A floor robot of 5.3 kg needs a body for its front swivel caster, 300,000 a year. All positions are from the floor and the vertical swivel axis. The wheel is 19 mm across and 16 mm wide. It turns on a 3 mm steel pin, 22 mm long, that trails the axis by 14.5 mm at a height of 9.5 mm. A 4 mm swivel pin comes down to a height of 10 mm and must be held fast. The weight passes into a fixed collar, 12 mm across, whose lower face is at 20.6 mm. The chassis above is at 27 mm, and the belly round the caster has an opening 53 mm across. The caster swivels endlessly among hair and grit, carries up to 26 N, and meets sill edges up to 12 mm high.

The trail makes this a bending problem: 26 N x 14.5 mm = 377 N mm at the swivel pin. I mould the fork in PA6-GF30 and give the pin a reamed seat of 3.96 mm, 11 mm deep, in a central boss. The seat's edge pressure stays near 5 MPa. The boss ends at 20.5 mm and carries the weight on the collar.

The outside is a bowl with walls of about 2 mm, so hair finds little to wind on. A slot for the wheel, about 17 mm wide, runs through its floor and up its trailing wall to the rim, and there hair can still get in and wind on the axle pin. The bowl clears the floor by 4.5 mm, and its leading side is a 35° ramp that rides up an edge. The rim is 48.4 mm across and ends at 26 mm. It stands 1 mm under the chassis, so under a hard knock it bears there and spares the pin.

Two cheeks about 2.5 mm thick hold the axle pin in 2.94 mm holes. They leave about 0.4 mm on each side of the wheel. A 2.6 mm core under the pin's seat leaves the floor of the bowl 2 mm thick there.

CAD program (build123d, mm):

```python
"""Caster fork."""

import math
from build123d import *

DRAFT = 1
BOSS = 6.6
TRAIL = 14.5
CASTER_D = 19
CASTER_W = 16
SOCKET_SEAT = 22


def polar(r, angle, about=(0, 0)):
    return about[0] + r * math.cos(math.radians(angle)), about[1] + r * math.sin(math.radians(angle))


def outline(points, r=0):
    if sum(a[0] * b[1] - b[0] * a[1] for a, b in zip(points, [*points[1:], points[0]])) < 0:
        points = points[::-1]
    with BuildSketch() as sketch:
        Polygon(*points, align=None)
        if r:
            fillet(sketch.vertices(), r)
    return sketch.sketch


def rect(u0, u1, v0, v1, r=0):
    return outline([(u0, v0), (u1, v0), (u1, v1), (u0, v1)], r)


def discs(points, d):
    with BuildSketch() as sketch:
        with Locations(*[tuple(p[:2]) for p in points]):
            Circle(d / 2)
    return sketch.sketch


def disc(d, at=(0, 0)):
    return discs([at], d)


PLANES = {"z": Plane.XY, "x": Plane.YZ, "y": Plane.XZ}  # sketches across x are (y, z), across y (x, z)


def prism(sketch, a, b, draft=DRAFT, axis="z"):
    """The sketch at level a, extruded to level b and narrowing toward it by the draft."""
    a, b = (-a, -b) if axis == "y" else (a, b)
    solids = []
    for face in [f for s in (sketch if isinstance(sketch, list) else [sketch]) for f in s.faces()]:
        solid = Solid.extrude(face, (0, 0, b - a))
        if draft:
            sides = [f for f in solid.faces() if abs(f.normal_at().Z) < 0.5]
            solid = solid.draft(sides, Plane((0, 0, 0), z_dir=(0, 0, b - a)), draft)
        solids.append(solid.moved(PLANES[axis].offset(a).location))
    return solids[0] if len(solids) == 1 else Compound(solids)


def turned(profile, at=(0, 0), axis="z", r=0):
    """A profile of (radius, level) revolved about an axis through that point."""
    face = outline([(p, -h if axis == "y" else h) for p, h in profile], r).face().moved(Plane.XZ.location)
    return Solid.revolve(face, 360, Axis.Z).moved(PLANES[axis].location * Location((*at, 0), 90))


def put(shapes, mode=Mode.ADD):
    add([s for shape in (shapes if isinstance(shapes, list) else [shapes]) for s in shape.solids()], mode=mode)


def cut(shapes):
    put(shapes, Mode.SUBTRACT)


def pad(sketch, a, b, draft=DRAFT, axis="z"):
    put(prism(sketch, a, b, draft, axis))


def pocket(sketch, a, b, draft=DRAFT, axis="z"):
    cut(prism(sketch, a, b, draft, axis))


def bosses(points, a, b, d=BOSS, axis="z"):
    """Round bosses, d across at their free end b."""
    pad([disc(d + 2 * abs(b - a) * math.tan(math.radians(DRAFT)), p) for p in points], a, b, DRAFT, axis)


def bore(point, d, a, b, axis="z", lead=0):
    """A straight hole from its mouth at a to b, with a lead-in chamfer."""
    mouth = [(d / 2 + lead, a), (d / 2, a + math.copysign(lead, b - a))] if lead else [(d / 2, a)]
    return turned([(0, a), *mouth, (d / 2, b), (0, b)], point[:2], axis)


def holes(points, d, a, b, axis="z", lead=0):
    cut([bore(point, d, a, b, axis, lead) for point in points])


def reamed(d, top, deep):
    """A hole on the z axis that is reamed after moulding, with its lead-in and the drill's point."""
    return turned([(0, top), (d / 2 + 0.3, top), (d / 2, top - 0.3), (d / 2, top - deep), (0, top - deep - 0.3 * d)])


CASTER_PIN = (4, 23)
WHEEL_PIN = (3, 22)
CASTER_RIM = 26  # under a knock the rim bears on the chassis
SOCKET_LOW = SOCKET_SEAT - 1.4
CASTER_SEAT = (CASTER_PIN[0] - 0.04, SOCKET_LOW - 0.1, 11)


def caster_bowl(by=0):
    """The dome as a solid; with by, the room inside that wall. Its leading side is a ramp of 35 degrees, for thresholds."""
    dome = [(15.5 - by * 0.3, 4.5 + by), (20.8 - by * 0.75, 8 + by * 0.7), (23.6 - by * 0.95, 14.5 + by * 0.25), (24.2 - by, CASTER_RIM)]
    ramp = [(18.5, 3.8 + by * 1.2), polar(40, 35, (18.5, 3.8 + by * 1.2))]
    return turned([(0, dome[0][1]), *dome, (0, CASTER_RIM)]) & turned([(0, ramp[0][1]), *ramp, (0, ramp[1][1])], (0, 8))


with BuildPart() as part:
    put(caster_bowl())
    cut(caster_bowl(2))
    side = CASTER_W / 2 + 0.4
    put(prism(rect(-side - 2.6, side + 2.6, 2.2, 30), 4.5, SOCKET_LOW - 0.6, 0.6) & caster_bowl())
    bosses([(0, 0)], 6.5, CASTER_SEAT[1], 7.8)
    pocket(rect(-side - 0.2, side + 0.2, 4.4, 30), CASTER_RIM, 4.5, 0.6)
    cut(reamed(*CASTER_SEAT))
    pocket(disc(2.6), 10, 6.5)
    holes([(TRAIL, CASTER_D / 2)], WHEEL_PIN[0] - 0.06, 25, -25, "x")

result = part.part
```
